This part carries 820 A, and briefly 7 kA, from the upright stem of a vacuum interrupter to a contactor's terminal. The stem is 20 mm in diameter; its top end lies 3.7 mm below the terminal's screw row, and 20 mm of it is free. The terminal's face is 32.5 mm in front of the stem's axis and lies behind the part, with two M5 screws side by side at 11 mm pitch. At the back, a housing ledge 12 mm below the screw row, starting just over 22 mm behind the axis, supports a tongue 6 mm thick and about 18 mm long. Bottles vary in height, so the part must be set along the stem at assembly and then hold. Partitions stand 62 mm apart, and 12,000 are needed a year.

Current and adjustable height together suggest a copper block that pinches the stem. I saw it from extruded ETP copper angle, so the upright lug comes with the bar, then mill, drill, slit and tin it.

The body is 40 mm wide and 12 mm thick, with a 20 mm bore. A 5 mm slit runs from the bore out through the back, so it also splits the tongue and both halves are free to close. An M6 screw crosses the slit 15.5 mm behind the axis, close behind the bore. Shallow milled flats, 38.4 mm apart, seat its washers.

The lug is 6 mm thick and narrows to 24 mm: 820 / 144 = 5.7 A/mm², and more between the holes, acceptable over so short a length with the terminal cooling it. Its 5.8 mm holes leave the M5 screws some play. The tongue is the upper 6 mm of the body, carried 18.5 mm further back.

The model, in FreeCAD:

```python
"""Terminal clamp. The origin is on the stem's axis, at the body's underside, 18 mm below the screw row."""

import FreeCAD as App
import Part
from FreeCAD import Vector

STEM_D = 20
CLAMP_W, CLAMP_H, CLAMP_FRONT, CLAMP_BACK = 40, 12, -38.5, 22
TAIL_END, TAIL_T, SLIT_W = 40.5, 6, 5
LUG_W, LUG_T, LUG_TOP, SHOULDER_TOP, SHOULDER_R = 24, 6, 25.5, 16.5, 4
LUG_HOLE_D, LUG_HOLE_PITCH, LUG_HOLE_Z = 5.8, 11, 18  # ISO 273 coarse clearance for M5
SCREW_HOLE_D = 6.6
SCREW_Y = 15.5
WAIST_W, WAIST_Y = 38.4, (3.5, 9, 22, 25)  # seats of the washers, with a ramp at each end


def prism(points, direction):
    """Extrude the closed polygon through the points."""
    return Part.Face(Part.makePolygon(points + points[:1])).extrude(direction)


profile = [(CLAMP_FRONT, 0), (CLAMP_BACK, 0), (CLAMP_BACK, CLAMP_H - TAIL_T), (TAIL_END, CLAMP_H - TAIL_T),
           (TAIL_END, CLAMP_H), (CLAMP_FRONT + LUG_T, CLAMP_H), (CLAMP_FRONT + LUG_T, LUG_TOP),
           (CLAMP_FRONT, LUG_TOP)]
clamp = prism([Vector(-CLAMP_W / 2, y, z) for y, z in profile], Vector(CLAMP_W, 0, 0))

# shoulders and holes of the lug
shoulder = Part.makeBox(LUG_W, LUG_T, LUG_W, Vector(LUG_W / 2, CLAMP_FRONT, SHOULDER_TOP))
shoulder = shoulder.makeFillet(SHOULDER_R, [e for e in shoulder.Edges if e.BoundBox.YLength > LUG_T / 2])
lug_holes = [Part.makeCylinder(LUG_HOLE_D / 2, LUG_T, Vector(x, CLAMP_FRONT, LUG_HOLE_Z), Vector(0, 1, 0))
             for x in (-LUG_HOLE_PITCH / 2, LUG_HOLE_PITCH / 2)]
clamp = clamp.cut([shoulder, shoulder.mirror(Vector(0, 0, 0), Vector(1, 0, 0))] + lug_holes)

# washer seats, bore and slit
seat = prism([Vector(x, y, 0) for x, y in zip((CLAMP_W / 2, WAIST_W / 2, WAIST_W / 2, CLAMP_W / 2), WAIST_Y)],
             Vector(0, 0, CLAMP_H))
bore = Part.makeCylinder(STEM_D / 2, CLAMP_H)
slit = Part.makeBox(SLIT_W, TAIL_END, CLAMP_H, Vector(-SLIT_W / 2, 0, 0))
clamp = clamp.cut([seat, seat.mirror(Vector(0, 0, 0), Vector(1, 0, 0)), bore, slit])

screw_hole = Part.makeCylinder(SCREW_HOLE_D / 2, CLAMP_W, Vector(-CLAMP_W / 2, SCREW_Y, CLAMP_H / 2), Vector(1, 0, 0))
clamp = clamp.cut(screw_hole)

result = clamp.removeSplitter()
Part.show(result)
```
